Behind a servo motor's rear bell sit an encoder and its board. Design the cover that keeps water off them and carries the feedback connector. The datum is the bell's round land, 100 mm across, centred on the shaft axis.

- Outside the land the bell's face lies 1.6 mm lower, for a 2 mm gasket. Eight bolt recesses, 9.5 mm across and open to the weather, lie in that face on a 123 mm circle, the first 22.5° from the horizontal.
- A pad 77 mm across rises 1.4 mm above the land and can centre the cover.
- Four M4 threads lie on a 91 mm circle, on the diagonals.
- Connector: 38.1 mm square flange facing up, on a seat 59.5 above the axis, centred 19.2 behind the land; four M3 screws on a 29.4 square, reaching 4.8 mm below the seat; tail 28.6 mm across.
- Inside: a 64 mm round board, with wire loops up to 34 mm behind the land.
- Outside: at most 120 mm across and 45 long.
- IP65, 110 °C, rental handling. We need 3,000 a year, and the workshop must be able to take it off.

A thin box with bosses and a connector pad, 3,000 times a year, is a job for pressure die casting, so the cover is A380. The die opens along the shaft, with a slide for the connector's hole; rim and pad are faced afterwards.

The outside is an octagon 109 mm across and 38.4 long, with 3 mm walls, a 2.5 mm back and 1 to 1.5° of draft. That leaves 35.9 mm of depth inside for the wire loops. The inside corners are rounded to 25 mm, which keeps about 2.3 mm of squeezed gasket between the inside and the nearest bolt recesses.

Four bosses stop metal to metal on the land, so the gasket is always squeezed from 2 to 1.6 mm, however hard someone tightens the screws. Their inner sides lie 38.75 mm from the axis and centre the cover on the 77 mm pad with 0.25 mm of play.

The M4 screws sit down wells on a 4 mm foot, which keeps them short. They stand inside the gasket, so each needs a bonded sealing washer under its head, 7 mm across, or water gets in down the well. The connector's wall is about 6 to 7 mm thick, enough for the full 4.8 mm of M3 thread. Those holes go right through, so their screws need sealant.

The model, in CadQuery:

```python
"""Encoder cover."""

from math import cos, hypot, radians, sin, tan
import cadquery as cq

COVER_LONG = 38.4
DRAFT = 1
LEAD_IN = 0.5
M4_HOLE = 4.5
PAD_WIDE = 44
PAD_EDGE = 3
COVER, COVER_FLAT, COVER_EDGE, FEEDBACK_PAD_HIGH = 109, 44, 1.5, 59.5
COVER_WALL, COVER_BACK, COVER_INSIDE_EDGE, COVER_CORE_DRAFT, COVER_FILLET = 3, 2.5, 25, 1.5, 1.5
COVER_CIRCLE, COVER_BOSS_D, COVER_SINK_D, COVER_FOOT, COVER_CEILING = 91, 13.5, 8.4, 4, 54
FEEDBACK_FROM = COVER_LONG / 2
SHELL_HOLES = 29.4
SHELL_TAIL = 8
PAD_HOLE = 29.5


def polar(r, angle):
    return r * cos(radians(angle)), r * sin(radians(angle))


def circle_of(d, count, first=0):
    return [polar(d / 2, first + 360 * k / count) for k in range(count)]


def lean(length, angle):
    return length * tan(radians(angle))


COVER_PLACES = circle_of(COVER_CIRCLE, 4, 45)
SHELL_PLACES = [(x * SHELL_HOLES / 2, y * SHELL_HOLES / 2) for x, y in ((1, 1), (-1, 1), (-1, -1), (1, -1))]


def rounded(half, edge):
    """A symmetric outline from the points of its right half, with rounded corners."""
    points = [*half, *[(-x, y) for x, y in half[::-1]], half[0]]
    return cq.Sketch().polygon(points).vertices().fillet(edge).reset()


def drafted(outline, length, draft):
    """A solid from the outline down to -length, narrowing by the draft."""
    end = outline.offset2D(-lean(length, draft), "intersection")[0].moved(cq.Location((0, 0, -length)))
    return cq.Workplane(obj=cq.Solid.makeLoft([outline, end], True))


def octagon(across, flat, edge, pad_high):
    """The body's outline; a receptacle's pad stands on its top flat."""
    half = [
        (flat / 2, -across / 2),
        (across / 2, -flat / 2),
        (across / 2, flat / 2),
        (PAD_WIDE / 2, (across + flat - PAD_WIDE) / 2),
        (PAD_WIDE / 2, pad_high),
    ]
    return rounded(half, edge).faces().val().outerWire()


def pad_plane(high, back):
    return cq.Plane(origin=(0, high, -back), xDir=(1, 0, 0), normal=(0, 1, 0))


def cover_inside():
    """The cover's inside at the rim, with the four screw bosses."""
    side, flat = COVER / 2 - COVER_WALL, (COVER_FLAT - COVER_WALL) / 2
    half = [(flat, -side), (side, -flat), (side, flat), (side + flat - COVER_CEILING, COVER_CEILING)]
    bosses = circle_of(COVER_CIRCLE + COVER_BOSS_D, 4, 45)
    inside = (
        rounded(half, COVER_INSIDE_EDGE)
        .push(bosses[::2])
        .slot(COVER_BOSS_D, COVER_BOSS_D, 45, mode="s")
        .reset()
        .push(bosses[1::2])
        .slot(COVER_BOSS_D, COVER_BOSS_D, -45, mode="s")
        .reset()
        .faces()
        .val()
    )
    corners = [
        v
        for v in inside.Vertices()
        if abs(abs(v.X) - abs(v.Y)) < COVER_BOSS_D and hypot(v.X, v.Y) > COVER / 2 - COVER_WALL - 1
    ]
    return inside.fillet2D(COVER_FILLET + 1, corners).outerWire()


def cover_room():
    room = drafted(cover_inside(), COVER_LONG - COVER_BACK, COVER_CORE_DRAFT)
    return room.faces("<Z").edges().fillet(COVER_FILLET)


def cover_skin():
    outline = octagon(COVER, COVER_FLAT - 1, PAD_EDGE, FEEDBACK_PAD_HIGH + 1)
    skin = drafted(outline, COVER_LONG, DRAFT).faces("<Z").edges().fillet(COVER_EDGE)
    well = (
        cq.Workplane("XZ")
        .polyline([
            (0, 0),
            (COVER_SINK_D / 2, 0),
            (COVER_SINK_D / 2 + lean(COVER_LONG, COVER_CORE_DRAFT), -COVER_LONG),
            (0, -COVER_LONG),
        ])
        .close()
        .revolve(360, (0, 0, 0), (0, 1, 0))
        .faces(">Z")
        .edges()
        .fillet(LEAD_IN)
    )
    for x, y in COVER_PLACES:  # wells for the screws
        skin = skin.cut(well.translate((x, y, -COVER_FOOT)))
    return skin


beyond_pad = cq.Workplane(pad_plane(FEEDBACK_PAD_HIGH, 0)).rect(2 * COVER, 2 * COVER).extrude(10)

cover = cover_skin().cut(cover_room()).cut(beyond_pad)
cover = (
    cover.copyWorkplane(cq.Workplane("XY"))
    .pushPoints(COVER_PLACES)
    .hole(M4_HOLE, COVER_FOOT)
)
pad = cq.Workplane(pad_plane(FEEDBACK_PAD_HIGH, FEEDBACK_FROM))
cover = cover.copyWorkplane(pad).pushPoints([(0, 0)]).hole(PAD_HOLE, SHELL_TAIL)
cover = cover.copyWorkplane(pad).pushPoints(SHELL_PLACES).hole(3, SHELL_TAIL + 1)  # M3

result = cover
```
